A small brushed motor in a toy quadcopter drives a 54-tooth acetal gear (module 0.4, 20 degrees, profile shift -0.3) on centres of 12.6 mm, and needs a pinion for a 6 to 1 reduction on its plain steel shaft, 1 mm across and 5 mm long. Measured down from the motor's face, the gear's teeth lie between 1.6 and 4.0 mm and can sink 0.25 mm at rest, the motor's nose takes the first 0.5 mm, and the pod's floor is at 5.7 mm. It turns at up to 40,000 rpm with 0.8 mN m, and 1.5 at peak as it runs up, bears about 3.8 for a second when the rotor is blocked, must pass a 5.2 mm hole on its motor, and is pressed on by hand tools without glue; 800,000 a year.

The ratio and centres fix 9 teeth of module 0.4. So few teeth are undercut at the root, and a profile shift of +0.3 lessens that while matching the gear's -0.3. The tip circle becomes 4.64 mm, which passes the 5.2 mm hole.

PA6 is moulded, with teeth and bore in the same half of the mould so that they stay concentric. Against acetal it runs quietly without grease.

The shaft has no flat, so the grip must come from the press fit. A round bore tight enough would stretch the thin hub. The bore is therefore a 0.9 mm square with rounded corners: its flats crush by 0.05 mm each and the plastic flows into the corners. A blocked rotor asks 3.8 / 0.5 = 7.6 N of friction at the shaft's surface. The four flats bear on about 5.8 mm² in all, so at a friction of 0.2 they must keep a pressure of 6.6 MPa. Crushed PA6 starts at its yield stress, about 40 MPa even when moist, so the grip can relax to a sixth and still hold. Below the entry, at least 0.8 mm remains under the tooth roots. A cone at the upper end guides the shaft in.

At 3.6 mm long, and pressed on until its upper end is 1.1 mm below the motor's face, it overlaps the gear on both sides, even when the gear sinks. Pressed on as far as the motor's nose, it would end 0.15 mm short of the sunk gear's lower side.

The model, in OpenSCAD:

```openscad
// Pinion. Its origin is in the middle of its lower end, 4.7 mm below the motor's face, and z points up to the motor.

$fn = 96;
eps = 0.01;

LEAD_IN = 0.3;
MODULE = 0.4;
PINION_TEETH = 9;
PRESSURE_ANGLE = 20;
TOOTH_SHIFT = 0.3;
PINION_W = 3.6;
PINION_BORE = 0.9;  // square: its flats crush on the motor's plain shaft and flow into the corners, so that the hub is hardly stretched
PINION_BORE_R = 0.15;

FLANK_STEPS = 16;
ARC_STEPS = 6;

function polar(radius, angle) = radius * [cos(angle), sin(angle)];

// The involute's polar angle, in degrees, where it reaches radius.
function involute(base, radius) =
    let (angle = acos(min(base / radius, 1)))
    tan(angle) * 180 / PI - angle;

// Involute teeth, the first on +x.
module gear_plan(teeth, shift) {
    pitch = MODULE * teeth / 2;
    base = pitch * cos(PRESSURE_ANGLE);
    tip = pitch + MODULE * (1 + shift);
    root = pitch - MODULE * (1.25 - shift);
    thickness = MODULE * (PI / 2 + 2 * shift * tan(PRESSURE_ANGLE));

    start = max(base, root);
    half_pitch = thickness / (2 * pitch) * 180 / PI + involute(base, pitch);
    flank = [
        for (k = [0 : FLANK_STEPS])
            let (r = start + (tip - start) * k / FLANK_STEPS)
            [r, half_pitch - involute(base, r)]
    ];
    step = 360 / teeth;
    foot = flank[0][1];
    crest = flank[FLANK_STEPS][1];

    polygon([
        for (i = [0 : teeth - 1])
            let (a = step * i)
            each concat(
                [for (p = flank) polar(p[0], a - p[1])],
                [for (k = [1 : ARC_STEPS - 1]) polar(tip, a - crest + 2 * crest * k / ARC_STEPS)],
                [for (k = [FLANK_STEPS : -1 : 0]) polar(flank[k][0], a + flank[k][1])],
                [for (k = [0 : ARC_STEPS]) polar(root, a + foot + (step - 2 * foot) * k / ARC_STEPS)]
            )
    ]);
}

module pinion() {
    difference() {
        linear_extrude(PINION_W)
            difference() {
                gear_plan(PINION_TEETH, TOOTH_SHIFT);
                offset(r = PINION_BORE_R)
                    offset(delta = -PINION_BORE_R)
                        square(PINION_BORE, center = true);
            }
        translate([0, 0, PINION_W - 2 * LEAD_IN])
            cylinder(
                h = 2 * LEAD_IN + eps,
                r1 = PINION_BORE / 2 - LEAD_IN,
                r2 = PINION_BORE / 2 + LEAD_IN + eps
            );
    }
}

pinion();
```
